This piece ends the upper arm tube of a robot and joins it to a cast joint housing. Measure from the middle of the clamp, z towards the tube.

The housing's face lies at z = 1 mm. It has sixteen radial V grooves, 2.4 mm deep, flanks 30° to the face, radii 40 to 46 mm. The one at 0° is 3 mm wider, and a slot 2.5 mm wide and 4.3 mm deep lies at 191.25° for a 2 × 8 mm spring dowel. The split clamp has 30° flanks and needs a rim of radius 46 mm ending at z = 2.5 mm, a 43.5 mm neck, and free space to z = 6 mm, where the outside is Ø116 mm.

The tube is Ø85 mm and starts at z = 28.5 mm, bored Ø79 mm for 24.5 mm. A 1.5 mm pin stands 2 mm out of its end at radius 41 mm, 0°. A rubber disc, Ø75.2 × 3 mm, must be held inside to carry the wires.

Worst load: 272 Nm, bending or twist. We need 10,000 a year.

Two very different ends have to share one axis, so the flange is turned from 6061 bar, and only the teeth and small holes are milled or drilled.

The tube end is a plug of Ø78.9 mm, 24 mm long, which leaves 0.05 mm all round for epoxy. In twist the bond sees 272,000/(2π × 39.45² × 24) = 1.2 MPa, little for epoxy. The plug's wall is 2.95 mm; bending gives 272,000/12,900 = 21 MPa. A shoulder stops on the tube's end, and a hole there takes the pin, which clocks the flange.

Outside, a flare leads from Ø116 to Ø85 mm with rounded corners. The teeth are 2 mm high and reach 1.8 mm into the grooves, so they bear on their flanks and never touch the grooves' bottoms. The dowel's hole ends at z = 5 mm, so the dowel bottoms with 4 mm reaching into the housing's slot.

A groove of Ø75 × 3 mm in the Ø73 mm bore holds the rubber disc.

The part in FreeCAD (millimetres):

```python
"""Upper flange."""

import math
import FreeCAD as App
import Part
from FreeCAD import Vector

GLUE_PLAY = 0.1
LEAD_IN = 0.4
TEETH = 16
FLANK = 30
FACE_CLEAR = 0.2  # the flat faces stand apart, so that the flanks bear without backlash
KEY_TOOTH = 2
KEY_DOWEL = (2, 8)
KEY_SKIN = 0.6
KEY_ANGLE = 180 + 180 / TEETH

# z = 0 is the middle of the band; the toothed piece lies above it, the one with hollows below.
coupling_r, band_w, bore_r, neck_r = 58, 12, 40, 43.5
ridge_r, ridge_w, wedge, mate = 46, 5, 30, 1
tooth_h, hollow_h, key_proud = 1.8, 2.4, 4
shoulder = band_w / 2
root = ridge_w / 2 + (ridge_r - neck_r) * math.tan(math.radians(wedge))
floor = mate + 0.5
key_r = neck_r - KEY_SKIN - KEY_DOWEL[0] / 2
tooth_tip = mate - tooth_h
hollow_half = hollow_h / math.tan(math.radians(FLANK))

UPPER_TUBE_R, FLARE_LAND, FLARE_LENGTH, FLARE_BLEND = 42.5, 3, 18, 4.5
SOCKET_WALL = 3
SOCKET_DEPTH = 24
SPRING_PIN_D = 1.5
SPRING_PIN_PROUD = 2
SUPPORT_T = 3
SUPPORT_LIP = 1.5
SUPPORT_GROOVE = 1

seam = shoulder + FLARE_LENGTH + FLARE_BLEND
throat_r = 36.5
pin_angle = 0


def polar(r, angle, z):
    return Vector(r * math.cos(math.radians(angle)), r * math.sin(math.radians(angle)), z)


def section(*corners):
    """Half section for a revolve. A corner is (r, z), (r, z, chamfer) or (r, z, 0, fillet)."""
    points = [Vector(c[0], 0, c[1]) for c in corners]
    ends = []
    for i, (p, c) in enumerate(zip(points, corners)):
        back = (points[i - 1] - p).normalize()
        ahead = (points[(i + 1) % len(points)] - p).normalize()
        if len(c) == 2:
            ends.append((p, p, None))
        elif len(c) == 3:
            start, end = p + back * c[2], p + ahead * c[2]
            ends.append((start, end, Part.LineSegment(start, end)))
        else:
            radius, half = c[3], back.getAngle(ahead) / 2
            reach = radius / math.tan(half)
            start, end = p + back * reach, p + ahead * reach
            middle = p + (back + ahead).normalize() * (radius / math.sin(half) - radius)
            ends.append((start, end, Part.Arc(start, middle, end)))
    edges = []
    for i, (start, end, corner) in enumerate(ends):
        edges.append(Part.LineSegment(ends[i - 1][1], start).toShape())
        if corner:
            edges.append(corner.toShape())
    return Part.Face(Part.Wire(edges))


def hollows(wider):
    """The radial V grooves of a coupling face. Teeth and grooves are left bare, and so earth the next piece."""
    over = 0.3
    half = hollow_half + over / math.tan(math.radians(FLANK))
    x = bore_r - 1.5
    grooves = []
    for k in range(TEETH):
        key = wider / 2 if k == 0 else 0
        low, high = mate - hollow_h, mate + over
        points = [Vector(x, -key, low), Vector(x, key, low)] if key else [Vector(x, 0, low)]
        points += [Vector(x, key + half, high), Vector(x, -key - half, high)]
        profile = Part.Face(Part.makePolygon(points + points[:1]))
        groove = profile.extrude(Vector(ridge_r - bore_r + 3, 0, 0))
        grooves.append(groove.rotated(Vector(0, 0, 0), Vector(0, 0, 1), k * 360 / TEETH))
    return grooves


def tooth_gaps():
    """What is milled away between the teeth of a coupling face."""
    base = Vector(0, 0, tooth_tip - 0.1)
    height = tooth_h + FACE_CLEAR + 0.1
    ring = Part.makeCylinder(ridge_r + 0.5, height, base).cut(Part.makeCylinder(bore_r - 0.5, height, base))
    return ring.cut(hollows(KEY_TOOTH))


def tube_flange_section():
    plug, tip = UPPER_TUBE_R - SOCKET_WALL - GLUE_PLAY / 2, seam + SOCKET_DEPTH
    low, groove = floor + SUPPORT_LIP, throat_r + SUPPORT_GROOVE
    return section(
        (bore_r, tooth_tip), (ridge_r, tooth_tip), (ridge_r, ridge_w / 2), (neck_r, root), (neck_r, shoulder),
        (coupling_r, shoulder, LEAD_IN), (coupling_r, shoulder + FLARE_LAND, 0, 3),
        (UPPER_TUBE_R, shoulder + FLARE_LENGTH, 0, 10),
        (UPPER_TUBE_R, seam), (plug, seam), (plug, tip, LEAD_IN), (throat_r, tip, LEAD_IN),
        (throat_r, low + SUPPORT_T), (groove, low + SUPPORT_T), (groove, low), (throat_r, low),
        (throat_r, floor, LEAD_IN), (bore_r, floor))


flange = tube_flange_section().revolve(Vector(0, 0, 0), Vector(0, 0, 1), 360)
flange = flange.cut(tooth_gaps())

# the hole in which the spring dowel bottoms
flange = flange.cut(Part.makeCylinder(KEY_DOWEL[0] / 2, KEY_DOWEL[1] - key_proud, polar(key_r, KEY_ANGLE, mate)))

pin_depth = SPRING_PIN_PROUD + 0.5
pin_place = polar(UPPER_TUBE_R - SOCKET_WALL / 2, pin_angle, seam - pin_depth)
flange = flange.cut(Part.makeCylinder(SPRING_PIN_D / 2, pin_depth, pin_place))

result = flange.removeSplitter()
Part.show(result)
```
